We need the tube that joins handle and piston in a hand air pump.

It is fixed at both ends in plain sockets of 28.1 mm bore and 26 mm depth, whose floors are 370 mm apart. The piston's opening in the lower floor is 22 mm across. A tube of 16 mm outside diameter runs up the middle, and about 1.35 litres of air a second must pass between the two without noticeable loss.

Outside, the rod slides 290 mm through a guide of 28.4 mm bore and an O-ring whose free opening, in its gland, is 26.8 mm. Ring and guide go on over the upper end before the handle does.

In pumping, the worst load is 250 N pushed down on one grip, 70 mm off the axis. It gets wet, salty and sandy. 50,000 a year.

A constant section, a smooth outside and sockets at both ends all point to extruded tube, sawn to 370 mm. PVC does not rust and can be cemented into the sockets.

The outside is 28 mm, to suit the guide. I make the bore 22 mm, level with the piston's opening. Around the 16 mm tube that leaves 179 mm², so the air moves at about 7.5 m/s and loses next to nothing. The 3 mm wall is strong enough: 250 N × 70 mm is 17.6 Nm, which over 1,330 mm³ gives 13 MPa, plus 1 MPa of direct load.

There are no holes or grooves, since any edge would cut the seal or start a crack. The one extra operation is on the lathe. The upper end is chamfered by 0.8 mm over 3 mm, down to 26.4 mm, so that it enters the O-ring's 26.8 mm opening without nicking it.

CAD program (CadQuery, mm):

```python
"""Rod."""

import cadquery as cq

CAP_Z = 356
CAP_H = 42
ROD_D, ROD_BORE = 28, 22
ROD_CHAMFER, ROD_CHAMFER_L = 0.8, 3  # eases the rod seal on
SOCKET_L = 26
PISTON_Z, PISTON_H = 26, 28
HANDLE_Z = 441
HUB_FOOT = CAP_Z + CAP_H - HANDLE_Z
ROD_TOP = HUB_FOOT + SOCKET_L
ROD_Z = PISTON_Z + PISTON_H
ROD_L = HANDLE_Z + ROD_TOP - ROD_Z

r, bore = ROD_D / 2, ROD_BORE / 2
rod = (
    cq.Workplane("XZ")
    .polyline([(bore, 0), (r, 0), (r, ROD_L - ROD_CHAMFER_L), (r - ROD_CHAMFER, ROD_L), (bore, ROD_L)])
    .close()
    .revolve(360, (0, 0, 0), (0, 1, 0))
)

result = rod
```
